The outer end of each of a drone's four arms is an open carbon tube, 35 mm outside and 32 mm inside, with live leads in it. Close it against rain and dust; 400 caps a year.

Two neighbours matter. A motor mount with a 35.1 mm bore sits round the tube flush with its end, and must slide off outward for repair with the cap in place. A 4 mm dowel stands crosswise in the tube, 3 mm into the bore, and its near side is 8.5 mm from the tube's end.

The cap carries no load in flight, but with the propeller folded it is the first thing to touch a wall or a case. Beyond the tube's end there is 10 mm of room.

The mount must pass over the cap, so the cap is no wider than the tube: 35 mm. It therefore can't grip the outside, and I hold it by a plug glued into the bore. The plug is 31.9 mm across, which leaves 0.05 mm a side for glue, and 8 mm long, which stops 0.5 mm short of the dowel. A chamfer leads it in.

Knocks call for a tough plastic, and polycarbonate is one that also turns well. A rim 3 mm thick seats on the tube's end. In front of it stands a boss, 29 mm across and 3 mm high, which takes the first touch; both outer edges are rounded by 1.2 mm. The plug is hollowed to 25 mm, up to the boss, which saves weight and leaves a 3 mm end wall.

All of it is round, so I turn it from rod, with no mould to pay for.

The part in CadQuery (millimetres):

```python
"""Pod cap."""

import cadquery as cq

BOOM_D, BOOM_WALL = 35, 1.5
LEAD_IN = 0.5
CAP_D, CAP_T, CAP_BOSS, CAP_R = BOOM_D, 3, (29, 3), 1.2  # no wider than the tube, so that the mount slides off over it
CAP_PLUG, CAP_PLUG_D, CAP_HOLLOW = 8, BOOM_D - 2 * BOOM_WALL - 0.1, 25

plug, boss = CAP_PLUG_D / 2, CAP_BOSS[0] / 2
cap = (
    cq.Workplane("XY")
    .circle(CAP_D / 2)
    .extrude(CAP_T)
    .edges(">Z")
    .fillet(CAP_R)
    .faces(">Z")
    .workplane()
    .circle(boss)
    .extrude(CAP_BOSS[1])
    .edges(">Z")
    .fillet(CAP_R)
    .faces("<Z")
    .workplane()
    .circle(plug)
    .extrude(CAP_PLUG)
    .edges("<Z")
    .chamfer(LEAD_IN)
    .faces("<Z")
    .workplane()
    .circle(CAP_HOLLOW / 2)
    .cutBlind(-(CAP_PLUG + CAP_T))
)

result = cap
```
